Design the carriage that drives a tagging gun's push rod forward 42 mm and back at every squeeze.

Datum: the lever's axis where it drives the carriage; x to the rear, y up, z = 0 on the rod's axis.

- Lever: 3 mm thick, centred on z = 0, with a 4.75 mm eye that needs a journal
- Push rod: 1.2 mm steel along the x axis, running forward; its rear end, at x -8.6, has a head 2.2 mm across and 0.8 mm thick
- Channel: 8.4 mm wide, floor at z -5.0
- Room along x, at the ends of travel: from -12.8 to 7.5
- A pawl's tail, 0.8 mm wide, can reach back to x -11.3 at z -2.7 to -2.2 when the carriage is fully forward; it must not be struck
- Rod load: 12 N in use, 215 N in a jam
- Greased; 100,000 a year

The rod must not work loose, so the slider is acetal moulded straight round its head. This saves an assembly step and a fastener, and acetal runs well in the channel.

A plate 19 mm long, 8 mm wide and 3.2 mm thick runs in the channel with 0.2 mm of play each side. Its length keeps the rod from cocking. A 4.6 mm stud rises from it as the lever's journal, chamfered to help the lever on.

At the front a 3.8 mm wide block lifts the rod to the lever's height. It holds 3.4 mm of the rod and leaves 2 mm of acetal behind the head. In a jam the head presses on it with 215 N over 3.8 mm², or 57 MPa. That is high, but rare; the 12 N of normal use gives about 3 MPa.

A notch in the plate's nose, 1 mm deep and 1.6 mm wide, takes the pawl's tail.

CAD program (CadQuery, mm):

```python
"""Slider."""

import cadquery as cq

HALF = 10
PLAY = 0.2
ROD_D = 1.2
ROD_TIP = 23.5
ROD_CHAMFER = 0.25
ROD_HEAD = (2.2, 0.8)
ROD_SEAT = 3.4
SLIDER_AT = (90, 0)
LEVER_T = 3
SLIDER_NOSE = 12
SLIDER_TAIL = 7
SLIDER_W = 8
SLIDER_T = 3.2
SLIDER_STUD = 4.6
ROD_BACKING = 2
TAIL_NOTCH = (1, 1.6)
RAIL_Z = LEVER_T / 2 + PLAY
ROD_LENGTH = SLIDER_AT[0] - SLIDER_NOSE + ROD_SEAT - ROD_TIP


def oblong(x0, x1, y0, y1, z0, z1):
    return cq.Workplane("XY", origin=(x0, y0, z0)).box(x1 - x0, y1 - y0, z1 - z0, centered=False)


def along_needle(d, x0, x1):
    return cq.Workplane("YZ", origin=(x0, 0, 0)).circle(d / 2).extrude(x1 - x0)


def make_push_rod():
    """Its origin is the slider's."""
    end = ROD_SEAT - SLIDER_NOSE
    return (
        along_needle(ROD_D, end - ROD_LENGTH, end)
        .faces("<X").edges().chamfer(ROD_CHAMFER)  # leads the tip into the needle
        .union(along_needle(ROD_HEAD[0], end - ROD_HEAD[1], end))
    )


slider = (
    oblong(-SLIDER_NOSE, SLIDER_TAIL, -SLIDER_W / 2, SLIDER_W / 2, -RAIL_Z - SLIDER_T, -RAIL_Z)
    .edges("|Z").fillet(1)
    .cut(oblong(-SLIDER_NOSE, TAIL_NOTCH[0] - SLIDER_NOSE, -TAIL_NOTCH[1] / 2, TAIL_NOTCH[1] / 2, -HALF, -RAIL_Z))
)
stud = (
    cq.Workplane("XY", origin=(0, 0, -RAIL_Z))
    .circle(SLIDER_STUD / 2)
    .extrude(RAIL_Z + LEVER_T / 2)
    .faces(">Z").edges().chamfer(0.4)
)
result = (
    slider.union(stud)
    .union(oblong(-SLIDER_NOSE, ROD_SEAT + ROD_BACKING - SLIDER_NOSE, -1.9, 1.9, -RAIL_Z, LEVER_T / 2))
    .cut(make_push_rod())
)
```
